This part carries a mower's blade motor, keeps it dry and moves it up and down by 40 mm. Heights are above the blades.
- Motor: 52 mm across, 55 long, face at 32.5 mm, with a pilot below it, 16 mm across and 1 mm high; four M4 screws on a 36 mm circle, with bonded seals under their heads, 7 mm across and 1 mm thick; 0.36 N m peak. Its 10 mm shaft points down through a seal, 10 x 16 x 4.
- Fixed guide: bore 82.3 mm at its lower end, widening upward by 0.55 degrees a side. That end is at 74 mm with the cutter down and 34 mm with it up.
- The guide has three slots, 120 degrees apart, 4.6 mm wide at their foot. Ramps outside them, out to radius 52, lift this part at 103 mm; hold-down fins lie at 117.5 mm over the slots' middle at each setting but the highest, and slope by 0.4 mm a degree. At the highest the fins have ended, and the flat cap that carries them lies at 118 mm.
- Blade shield: top at 28.3 mm, three 4.2 mm screws at radius 31.5. It clamps a bellows' lip, to 1.2 mm, against this part.
- The blade hub, radius 10, reaches 25 mm.
- A stone may push the shield with 125 N, 10 mm below the blades.
- Annual quantity: 20,000.

The part is wet below and dry within, and it has to stay straight under a sideways blow, so I make it a deep closed cup in glass-filled nylon.

It stands 85 mm tall, from 29.5 to 114.5 mm, well beyond the motor's height. The length is for the guide: with the cutter down, 40.5 mm of it is still held. The outside tapers by 0.55 degrees, like the guide's bore, and leaves 0.3 to 0.7 mm of radial play. The wall is 3 mm.

Three lugs at the rim pass through the slots to radius 51.5. They are 4 mm thick with rounded undersides, which climb the ramps' steps, and at each setting but the highest their tops lie 3 mm below the fins at the middle, and 2 mm at one edge, because the fins slope. At the highest they lie 3.5 mm below the cap.

The floor is 3 mm thick and takes the motor's screws. Their holes go right through to the wet side, so each head sits on a bonded seal. At its middle a boss holds the shaft seal and ends 1.3 mm above the blade hub. The flat underside closes the bellows' lip against the shield, whose screws enter three blind bosses, so they open no path for water.

CAD program (FreeCAD, mm):

```python
"""Motor cup."""

import math
import FreeCAD as App
import Part
from FreeCAD import Vector

WALL = 3
DRAFT = 1
BORE_DRAFT = 0.6
CORNER_R = 1.5
BIG_PILOT = 3.3
BIG_BOSS = 8.5
M4_CLEAR = 4.5
BLADE_SEAL = (10, 16, 4)
SHIELD_SCREW_R = 31.5
CUP_R, CUP_Z, CUP_TOP, LUG_Z, LUG_T, LUG_R = 41.25, 29.5, 114.5, 105, 4, 51.5
MOTOR_PCD = 36


def rise(angle):
    return math.tan(math.radians(angle))


def polar(r, angle):
    return Vector(r * math.cos(math.radians(angle)), r * math.sin(math.radians(angle)), 0)


def around(r, count, start=0):
    return [polar(r, start + 360 * k / count) for k in range(count)]


def lathe(*outline):
    """An outline of (r, z), revolved about z."""
    points = [Vector(r, 0, z) for r, z in outline]
    face = Part.Face(Part.makePolygon(points + points[:1]))
    return face.revolve(Vector(0, 0, 0), Vector(0, 0, 1), 360)


def pin(d, root, tip, draft=DRAFT):
    """A drafted round, d across at its tip and wider at its root."""
    return lathe((0, root), (d / 2 + abs(tip - root) * rise(draft), root), (d / 2, tip), (0, tip))


def pilot(d, mouth, floor):
    """A cored hole for a thread-forming screw, with its lead-in."""
    way, taper = math.copysign(0.6, floor - mouth), abs(floor - mouth) * rise(BORE_DRAFT - 0.05)
    return lathe((0, mouth), (d / 2 + 0.6, mouth), (d / 2 + 0.03, mouth + way), (d / 2 + 0.03 - taper, floor), (0, floor))


foot, floor, seal = CUP_R - (CUP_TOP - CUP_Z) * rise(BORE_DRAFT - 0.05), CUP_Z + WALL, BLADE_SEAL[1] / 2
seat, bore, screws = floor - 1 - BLADE_SEAL[2], BLADE_SEAL[0] / 2 + 1, around(SHIELD_SCREW_R, 3, 60)

# Lug: a drafted tab with a rounded underside, trimmed to a round outer end
lug_x, lug_bottom = CUP_R - 1, LUG_Z - LUG_T / 2
profile = Part.makePolygon([
    Vector(lug_x, -LUG_T / 2 - 0.15, CUP_TOP),
    Vector(lug_x, -LUG_T / 2, lug_bottom),
    Vector(lug_x, LUG_T / 2, lug_bottom),
    Vector(lug_x, LUG_T / 2 + 0.15, CUP_TOP),
    Vector(lug_x, -LUG_T / 2 - 0.15, CUP_TOP),
])
lug = Part.Face(profile).extrude(Vector(20, 0, 0))
lower_edges = [e for e in lug.Edges
               if abs(e.CenterOfMass.z - lug_bottom) < 1e-4 and e.BoundBox.XLength > 19]
lug = lug.makeFillet(LUG_T / 2 - 0.02, lower_edges)
lug = lug.common(pin(2 * LUG_R, CUP_TOP, LUG_Z - LUG_T))

# Cup, with its inside corners rounded
cup = lathe((bore, seat - 1.2), (seal + 2.8, seat - 1.2), (seal + 3, CUP_Z), (foot, CUP_Z), (CUP_R, CUP_TOP), (CUP_R - WALL, CUP_TOP),
            (foot - WALL, floor), (seal + 0.4, floor), (seal, floor - 0.5), (seal, seat), (bore, seat))
corners = [(seal + 3, CUP_Z), (foot - WALL, floor)]
inside_corners = [e for e in cup.Edges if isinstance(e.Curve, Part.Circle)
                  and any(abs(e.Curve.Radius - r) < 1e-3 and abs(e.Curve.Center.z - z) < 1e-3 for r, z in corners)]
cup = cup.makeFillet(CORNER_R, inside_corners)

# Lugs and screw bosses
lugs = [lug.rotated(Vector(0, 0, 0), Vector(0, 0, 1), angle) for angle in (0, 120, 240)]
bosses = [pin(BIG_BOSS, floor, floor + 9).translated(p) for p in screws]
cup = cup.multiFuse(lugs + bosses).removeSplitter()

# Screw pilots and motor holes
pilots = [pilot(BIG_PILOT, CUP_Z, floor + 7.2).translated(p) for p in screws]
holes = [Part.makeCylinder(M4_CLEAR / 2, WALL, p + Vector(0, 0, CUP_Z)) for p in around(MOTOR_PCD / 2, 4, 45)]
cup = cup.cut(pilots + holes)

result = cup
Part.show(result)
```
